A small motor on a robot's elbow drives a hollow shaft through one pair of spur gears. This part is the wheel on the shaft.

- Its partner has 34 teeth of module 1, is 7 mm wide and runs 35.5 mm away.
- The shaft's journal is 19.97 mm, with a 2 x 2 x 6 key. The wheel is slid on by hand and bonded.
- It fills the 7 mm between a 22 mm shoulder on the shaft and a 20 x 27 x 4 ball bearing. It may touch only the bearing's inner ring, which is 22.8 mm across.
- The bearing lies flush in the floor of the casing, so that floor is level with the wheel's end.
- Another gear turns 1 mm beyond the shoulder.
- Peak 0.3 N m, up to 5,400 rpm, both directions, in grease, two shifts a day.

The centre distance settles the teeth: 2 x 35.5 - 34 = 37 at module 1, so the wheel is 39 mm across. The peak tooth force is only 0.3 / 0.0185 = 16 N. Wear over years at 5,400 rpm is the real load, so the wheel is 16MnCr5, turned, hobbed and case-hardened.

The toothed part is 6 mm wide. On the bearing's side a collar 1 mm high and 22.6 mm across takes up the rest of the length. It presses on the inner ring alone and keeps the spinning teeth 1 mm off the outer ring and the casing's floor.

The bore is ground to 20 mm after hardening. On the 19.97 mm journal that leaves 0.03 mm for the bonding compound. The keyway runs right through, so the wheel slides over a key that is already in the shaft. It reaches 11 mm from the axis and the collar 11.3 mm, so in a closed collar the skin of 0.3 mm between them would run out to nothing at the chamfered end. Case-hardening would make that skin brittle right through, and it could flake off into the grease beside the bearing. So a slot 2.5 mm wide, milled before hardening, opens the collar over the keyway, through its whole wall and its 1 mm height; the rest of the collar still bears on the inner ring.

The part in CadQuery (millimetres):

```python
"""Bend wheel."""

import math
import cadquery as cq

LEAD = 0.3
BEND_TEETH = 37
BORE = 20
COLLAR = 22.6
KEY_WIDTH, KEY_SUNK = 2, 1.2  # DIN 6885


def teeth(body, module, count, z0, z1):
    """Involute teeth of 20 degrees; the first stands on +x."""
    pitch_r, backlash = module * count / 2, 0.06 * module
    base_r, root_r, tip_r = pitch_r * math.cos(math.radians(20)), pitch_r - 1.25 * module, pitch_r + 1.05 * module

    def unwound(r):
        angle = math.acos(min(base_r / r, 1))
        return math.tan(angle) - angle

    def flank(r, k, side):
        angle = 2 * math.pi * k / count + side * ((math.pi * module / 2 - backlash) / (2 * pitch_r) + unwound(pitch_r) - unwound(r))
        return r * math.cos(angle), r * math.sin(angle)

    a, b = ([flank(r, *tooth) for r in (root_r, base_r, pitch_r, tip_r)] for tooth in ((0, 1), (1, -1)))
    middle = math.pi / count
    crown_r = math.hypot(a[3][0] + b[3][0], a[3][1] + b[3][1]) / 2 + module
    crown = crown_r * math.cos(middle), crown_r * math.sin(middle)
    gap = (
        cq.Workplane("XY", origin=(0, 0, z0))
        .moveTo(*a[0])
        .lineTo(*a[1])
        .threePointArc(a[2], a[3])
        .lineTo(*crown)
        .lineTo(*b[3])
        .threePointArc(b[2], b[1])
        .lineTo(*b[0])
        .close()
        .extrude(z1 - z0)
    )
    for k in range(count):
        body = body.cut(gap.rotate((0, 0, 0), (0, 0, 1), 360 * k / count))
    return body


bore_r, collar_r, outer_r = BORE / 2, COLLAR / 2, (BEND_TEETH + 2) / 2
wheel = (
    cq.Workplane("XZ")
    .polyline([
        (bore_r + LEAD, 0),
        (collar_r - LEAD, 0),
        (collar_r, LEAD),
        (collar_r, 1),
        (outer_r - LEAD, 1),
        (outer_r, 1 + LEAD),
        (outer_r, 7 - LEAD),
        (outer_r - LEAD, 7),
        (bore_r + LEAD, 7),
        (bore_r, 7 - LEAD),
        (bore_r, LEAD),
    ])
    .close()
    .revolve(360, (0, 0, 0), (0, 1, 0))
)
wheel = teeth(wheel, 1, BEND_TEETH, 1, 7)

# opens the collar over the keyway, where only a brittle skin would be left
slot = cq.Workplane("XY").box(12, 2.5, 1, centered=(False, True, False))
wheel = wheel.cut(slot)

# The keyway of a hub, on +x.
top = bore_r + KEY_WIDTH - KEY_SUNK + 0.2
keyway = cq.Workplane("XY").box(top, KEY_WIDTH, 7, centered=(False, True, False))

result = wheel.cut(keyway)
```
